- Clears weld spatter from a steel faceplate ahead of a clamping jaw as the jaw is wound outward.
- Datum: the faceplate's surface, z = 0, and the jaw's middle plane, y = 0.
- It mounts on the jaw's flat outer end, which is 88 mm wide and 35 mm high.
- From 34 mm behind that end the jaw is 100 mm wide, and it slides on the faceplate over this width too.
- That end has two M8 threads at y = ±24 mm, z = 20 mm.
- The faceplate must not be scored, since the jaw slides on it.
- Loose beads and light crusts only; the jaw is moved slowly by hand.
- Gets bent or worn now and then, and is changed on site.
- 240 a year.

This is a wearing part that a fitter swaps with one key, so it is kept to a flat plate with two holes.

It is laser cut from 2 mm DC01. The jaw's end backs the sheet right down to its lower edge, all but the outer 6 mm on each side. These stand out by only three times the sheet's thickness, so it pushes loose beads aside without bending, and it is soft enough to dent before it harms the jaw's C45.

The lower edge stands 0.3 mm above the faceplate. That is close enough to catch spatter, and it doesn't scrape the surface. The holes are 9 mm for the M8 screws, so the gap can be set when the plate is fitted. They would also let the edge drop by 0.5 mm, onto the faceplate, so the screws are tightened with a 0.3 mm feeler gauge under the edge.

It is 100 mm wide, flush with the jaw's widest part, and ends level with the jaw's top at 35 mm, so no edge protrudes beyond the jaw to catch a cable. Its upper corners are rounded by 1 mm. The lower two are square, so that it wipes to its ends.

A plate of 86 mm would stay within the jaw's end, but the jaw is 100 mm wide farther back. A strip of 7 mm on each side wouldn't be wiped, and beads there could get under the jaw and score the faceplate. The holes would let the plate sit 0.5 mm to one side, so the fitter lines its ends up with the jaw's sides.

The part in FreeCAD (millimetres):

```python
"""Jaw wiper, drawn flat: x is the brief's y, y is the brief's z (the height above the faceplate), and z points outward from the jaw's end."""

import FreeCAD as App
import Part
from FreeCAD import Vector

CLEARANCE = {3: 3.4, 4: 4.5, 5: 5.5, 6: 6.6, 8: 9, 10: 11, 12: 13.5, 16: 18}

JAW_HALF = 50  # at the jaw's widest part
JAW_H = 35
WIPER_T, WIPER_SCREWS = 2, [(-24, 20), (24, 20)]

wiper = Part.makeBox(2 * JAW_HALF, JAW_H - 0.3, WIPER_T, Vector(-JAW_HALF, 0.3, 0))

# square below, to wipe to its ends
corners = [
    e for e in wiper.Edges
    if abs(e.CenterOfMass.y - JAW_H) < 1e-6 and abs(e.Length - WIPER_T) < 1e-6
]
wiper = wiper.makeFillet(1, corners)

for x, y in WIPER_SCREWS:
    wiper = wiper.cut(Part.makeCylinder(CLEARANCE[8] / 2, WIPER_T + 2, Vector(x, y, -1)))

result = wiper
Part.show(result)
```
